A light coil spring, 6 mm across, keeps a locking pawl engaged in a wearable chair's knee, and its fixed end needs an abutment on the inner face of a 6 mm plate. The spring's axis runs parallel to that face, 7 mm from it; the plate has two countersunk holes for M3 screws, 14 mm apart, centred on the spring's axis and 3 mm behind the abutment's front face. The spring pushes with 0.6 N at rest and about 1.1 N when the pawl turns 18° away, which tilts its other end so that the coils must bow. Ten are needed a year, for dry indoor use.

The force is about a newton, so handling and screw threads set the size, not strength. I saw a 22 mm length from 6 x 12 mm 6061-T6 bar, drill and tap the screw holes, and sink the flat pocket with a 7 mm end mill, since a drill's point is longer than the pocket is deep.

The 12 mm side stands off the plate, which leaves 5 mm of metal beyond the spring's axis. Two M3 threads run through that depth, 14 mm apart, in the middle of the 6 mm thickness.

The spring's end sits in a 7 mm pocket, which gives the 6 mm coils 0.5 mm all round. The pocket is only 1.5 mm deep: enough to keep the end from slipping off, yet shallow enough to leave the coils free to bow as the pawl swings. It also leaves 2.3 mm of metal between the pocket and each screw hole.

The model, in CadQuery:

```python
"""Spring seat. z = 0 on the thigh plate's inner face, y = 0 toward the pawl."""

import cadquery as cq

THIGH_PLATE_X = 75
SPRING_AT, SPRING_X, SPRING_FOOT, SPRING_LENGTH = 18, 68, 9.5, 17
SPRING_POCKET = 7
SEAT_BAR, SEAT_LENGTH, SEAT_FOOT, SEAT_SCREW_PITCH = (6, 12), 22, 25, 14  # the seat's shallow pocket lets the spring bow as the pawl lifts
SEAT_SCREWS = [(SPRING_AT + k * SEAT_SCREW_PITCH / 2, SEAT_FOOT + SEAT_BAR[0] / 2) for k in (-1, 1)]
SEAT_HOLES = [(u - SPRING_AT, v - SEAT_FOOT) for u, v in SEAT_SCREWS]
SEAT_POCKET, SEAT_POCKET_DEPTH = (0, SPRING_X - THIGH_PLATE_X), SPRING_FOOT + SPRING_LENGTH - SEAT_FOOT

seat = (
    cq.Workplane("XY", origin=(0, 0, -SEAT_BAR[1]))
    .box(SEAT_LENGTH, *SEAT_BAR, centered=(True, False, False))
    .copyWorkplane(cq.Workplane("XZ"))
    .pushPoints([SEAT_POCKET])
    .hole(SPRING_POCKET, SEAT_POCKET_DEPTH)
    .copyWorkplane(cq.Workplane("XY"))
    .pushPoints(SEAT_HOLES)
    .hole(3)
)

result = seat
```
